On top of a hospital air cleaner, a 100 mm hole in the middle of the cap has to be covered by a smooth lid without visible screws, which is wiped with disinfectant every day. Taking the cap's flat top as zero, a central post with an M6 thread ends at 13 mm, four rubber buffers of 12 mm diameter reach 12 mm high on a radius of 68 mm, the slots of the air outlet begin at a radius of 93 mm, and a carrying handle passes overhead at 52 mm, under which fingers need at least 30 mm. Yearly need: 300.

The lid may rise 22 mm at most and must end inside the outlet slots. I make it 174 mm across at the rim, with its top 17 mm above the cap, which leaves 35 mm for fingers.

At 300 a year a shallow ABS shell is cheapest vacuum formed from 3 mm sheet; it ends up about 2.5 mm thick. The side leans 8 degrees so that it leaves the plug, and the edge is rounded to R6 for forming and wiping.

The top is flat over the middle 28 mm. A stud with a 23 mm head can be bonded there from below and screwed into the post, so nothing shows outside. From the flat the top falls in a gentle arc. At the buffers its inside lies about 11 mm above the cap, so they are squeezed by almost 1 mm and stop it rattling. The rim hangs 4 mm above the cap.

CAD program (CadQuery, mm):

```python
"""Dome. Its rim lies on z = 0, which is 4 mm above the cap's flat top."""

import cadquery as cq

DOME_R = 87
DOME_H = 13
DOME_T = 2.5
DOME_FLAT_R = 14
DOME_EDGE_H = 7


def formed_wall(outline, wall, z0, z1):
    """A wall of revolution between outline(0) and outline(wall), trimmed to its two rims."""
    section = (
        cq.Sketch()
        .face(outline(0))
        .face(outline(wall), mode="s")
        .push([(DOME_R, (z0 + z1) / 2)])
        .rect(2 * DOME_R, z1 - z0, mode="i")
        .reset()
    )
    return cq.Workplane("XZ").placeSketch(section).revolve(360, (0, 0, 0), (0, 1, 0))


def dome_outline(inset):
    outline = (
        cq.Workplane("XY")
        .moveTo(-DOME_FLAT_R, DOME_H)
        .lineTo(DOME_FLAT_R, DOME_H)
        .tangentArcPoint((DOME_R - 1, DOME_EDGE_H), relative=False)
        .lineTo(DOME_R + 2, -2 * DOME_EDGE_H)
        .lineTo(-DOME_FLAT_R, -2 * DOME_EDGE_H)
        .close()
    )
    edge = outline.vertices(cq.selectors.NearestToPointSelector((DOME_R - 1, DOME_EDGE_H, 0)))
    rounded = outline.val().fillet2D(6, edge.vals())
    return rounded.offset2D(-inset)[0] if inset else rounded


result = formed_wall(dome_outline, DOME_T, 0, DOME_H + 1)
```
